Design the soft edge of a hinged wringing blade for a flat mop. It must grip a wet microfibre pad well enough for the downstroke to drag the blade shut, and it must never peel off. Sizes in mm from the hinge axis; y toward the mop, z up from the middle of the blade's thickness.

- Carrier: rigid PP blade, 137 long, 3.2 thick. Its shelf runs from y 17.5 to 24 at z 0, behind a step up to z 1.6.
- The underside is bevelled from y 22, z -1.6 to y 24, z -0.7.
- Eight holes pass through the shelf at y 19.7, pitch 17.5; 2 wide on top, 3.2 below.
- Seven ribs, 2 wide at the same pitch, cross the shelf as far as y 21.
- The mop's back runs on rollers at y 35 with the blade 6° above level; the gap there is to be 10.
- The pad presses with up to 160 N.
- 200,000 a year, in water and floor cleaner.

Grip on wet pile calls for an elastomer, and a glued strip could peel. I mould TPE straight onto the finished blade, in a grade that bonds to PP, and don't rely on the bond alone. The melt fills the eight countersunk holes and sets as rivets that can't pull up through them.

The lip is 1.6 mm thick, so its top is flush with the blade behind the step and water runs off over it. It reaches round the nose to 25 mm from the hinge, which leaves 35 - 25 x cos 6° = 10.1 mm to the rollers' line.

Only the last millimetre overhangs the shelf, so the downstroke presses the lip onto rigid plastic and can't fold it under. The top is bevelled over the last 2 mm, which leaves a 0.8 mm front edge to press the pad along a line. The blade's ribs pass through it.

The model, in CadQuery:

```python
"""Scraper lip."""

import cadquery as cq

BLADE_L, BLADE_W, BLADE_T = 137, 25, 3.2
REBATE = (BLADE_W - 7.5, BLADE_W - 1)  # the shelf under the soft lip
SHELF_BEVEL, KEY_Y, KEY_D = (2, 0.9), REBATE[0] + 2.2, (2, 3.2)  # countersunk holes in the shelf key the lip
BLADE_RIBS, RIB_PITCH, RIB_W, RIB_END = 7, 17.5, 2, BLADE_W - 4


def keys():
    """The holes in the scraper's shelf, which the lip fills like rivets."""
    cone = cq.Solid.makeCone(KEY_D[1] / 2, KEY_D[0] / 2, BLADE_T / 2)
    return (
        cq.Workplane("XY", origin=(0, KEY_Y, -BLADE_T / 2))
        .rarray(RIB_PITCH, 1, BLADE_RIBS + 1, 1)
        .eachpoint(lambda loc: cone.moved(loc), useLocalCoordinates=True)
    )


def make_lip():
    """The bevelled rubber edge, moulded round the scraper's nose; the downstroke presses it onto its shelf."""
    half = BLADE_T / 2
    ribs = (
        cq.Workplane("XY")
        .rarray(RIB_PITCH, 1, BLADE_RIBS, 1)
        .box(RIB_W, RIB_END, BLADE_T, centered=(True, False, False))
    )
    return (
        cq.Workplane("YZ")
        .polyline([
            (REBATE[0], 0),
            (REBATE[1], 0),
            (REBATE[1], SHELF_BEVEL[1] - half),
            (BLADE_W, 0),
            (BLADE_W, half / 2),
            (BLADE_W - 2, half),
            (REBATE[0], half),
        ])
        .close()
        .extrude(BLADE_L / 2, both=True)
        .union(keys())
        .cut(ribs)
    )


result = make_lip()
```
